A tilting stereo camera on a robot's head needs a holder between itself and its servo. Datum: the middle of the tilt axis, camera looking level; sizes in mm.

- Camera: 110 wide, 65 deep, 30 high, 220 g. Its rear is 11 ahead of the axis and its underside 4.5 above it.
- Its threads: two M3 underneath, 35 ahead, 22.5 to each side; one M2.5 in each end, 35 ahead, 19.5 up.
- Servo horns: 18 across, one on each side, with outer faces 20 from the middle. Each has M2.5 threads 6 ahead and 6 behind the axis.
- The servo's nose, between the horns, is round and reaches 10 ahead.
- It turns from 75° down to 45° up with up to 3 N m, without touching the servo.
- 50 robots a year, one each.

The camera is held from below and at both ends, so the holder is a shallow tray: a 4 mm floor with 3.2 mm cheeks, 0.1 mm clear of the camera at each end. Two M3 screws hold the floor and one M2.5 each cheek, which stops the camera rocking.

Two arms, 5 mm thick, run back from the floor and lie on the outsides of the horns. The load thus enters both horns evenly. The camera's weight is small: 0.22 kg at 43.5 mm is 0.09 N m. If something blocks the camera, the servo's full 3 N m counts. Each arm then takes 1.5 N m, which gives 14 MPa where it leaves the floor and is 5 x 11.5 mm. If only 50 mm of the 4 mm floor's width carries the 3 N m, it sees 23 MPa. Sintered PA12 breaks at some 45 MPa, so both hold.

Between the arms the floor is cut back to 13 mm ahead of the axis. The servo's nose reaches 10 mm, so 3 mm stays clear at every tilt.

Tray, cheeks and arms lie in three directions. Sintered PA12 makes them in one piece, without a mould or joints, and keeps the moving head light.

The part in build123d (millimetres):

```python
"""Cradle. It looks along -x from the tilt axis."""

from build123d import *

CAMERA_HOLES = 45
HORN_T = 4
HORN_BOLTS = 12
YOKE_T = 5
TILT_SERVO = (20, 32, 40)
HEAD_CAMERA, HEAD_CAMERA_AT = (65, 110, 30), (-43.5, 4.5)  # its size, and the middle of its underside from the tilt axis (x, z)
CRADLE_X = (-47, -10)
HEAD_SCREW_X = -35
Y = Vector(0, 1, 0)
Z = Vector(0, 0, 1)
CLEAR = {2.5: 2.9, 3: 3.4, 4: 4.5, 5: 5.5, 6: 6.6, 8: 9}
SUNK_HEAD = {2.5: 4.7, 3: 6.72, 4: 8.96, 5: 11.2, 6: 13.44, 8: 17.92}  # ISO 10642; M2.5: ISO 14581
HOLES = []


def outline(points, plane=Plane.XZ):
    """A sketch through corners (u, v), or (u, v, radius) where they are round."""
    with BuildSketch(plane) as sketch:
        with BuildLine():
            Polyline(*[p[:2] for p in points], close=True)
        make_face()
        for u, v, *radius in points:
            if radius and radius[0]:
                fillet(sketch.vertices().sort_by_distance((u, v, 0))[0], radius[0])
    return sketch.sketch


def block(x, y, z, mode=Mode.ADD):
    """A block between two values along each axis."""
    with Locations((sum(x) / 2, sum(y) / 2, sum(z) / 2)):
        Box(abs(x[1] - x[0]), abs(y[1] - y[0]), abs(z[1] - z[0]), mode=mode)


def both(half):
    return (-half, half)


def on(way, level, points):
    """Places on a face that looks along way, at that level; points give the two other coordinates, in the order x, y, z."""
    k = [abs(v) for v in way].index(1)
    return [Location(Plane((*p[:k], level, *p[k:]), z_dir=way)) for p in points]


def bore(places, profile):
    """Takes out a round hole of that (diameter, depth) profile under each place."""
    points = [(0, 0, -profile[0][1]), *[(d / 2, 0, -z) for d, z in profile if d], (0, 0, -profile[-1][1])]
    cutter = Solid.revolve(Face(Wire.make_polygon(points)), 360, Axis.Z)
    add([place * cutter for place in places], mode=Mode.SUBTRACT)
    HOLES.extend((place, profile) for place in places)


def drill(places, d, depth):
    bore(places, [(d, 0), (d, depth)])


def countersink(places, d, depth, under=0, heads=SUNK_HEAD):
    """With under, the head lies so far below a round surface."""
    head = heads[d] + 2 * under
    bore(places, [(head + 2 * under, -under), (CLEAR[d], (head - CLEAR[d]) / 2), (CLEAR[d], depth)])


def horn_holes(way, level):
    return on(way, level, [(x, 0) for x in both(HORN_BOLTS / 2)])


TILT_FOOT = -TILT_SERVO[0] / 2
HORN_Y = TILT_SERVO[1] / 2 + HORN_T


def head_camera_holes(z):
    return on(-Z, z, [(HEAD_SCREW_X, y) for y in both(CAMERA_HOLES / 2)])


def cheek_holes(y):
    return [p for way in (-Y, Y) for p in on(way, way.Y * y, [(HEAD_SCREW_X, HEAD_CAMERA_AT[1] + HEAD_CAMERA[2] / 2)])]


CHEEK_Y = HEAD_CAMERA[1] / 2 + 3.3

seat, half = HEAD_CAMERA_AT[1], HEAD_CAMERA[1] / 2 + 0.1
with BuildPart() as cradle:
    block(CRADLE_X, both(half), (seat - 4, seat))
    block((TILT_FOOT - 3, 0), both(HORN_Y), (seat - 4, seat), Mode.SUBTRACT)
    for side in both(1):
        block(CRADLE_X, (side * half, side * CHEEK_Y), (seat - 12, seat + 20))
        extrude(outline([(-26, seat - 4), (-8, -8, 6), (10, -8, 7), (10, seat, 3), (-26, seat)], Plane.XZ.offset(side * (HORN_Y + YOKE_T / 2))), YOKE_T / 2, both=True)
    countersink(horn_holes(Y, HORN_Y + YOKE_T) + horn_holes(-Y, -HORN_Y - YOKE_T), 2.5, YOKE_T)
    countersink(cheek_holes(CHEEK_Y), 2.5, CHEEK_Y - half)
    drill(head_camera_holes(seat - 4), CLEAR[3], 4)

result = cradle.part
```
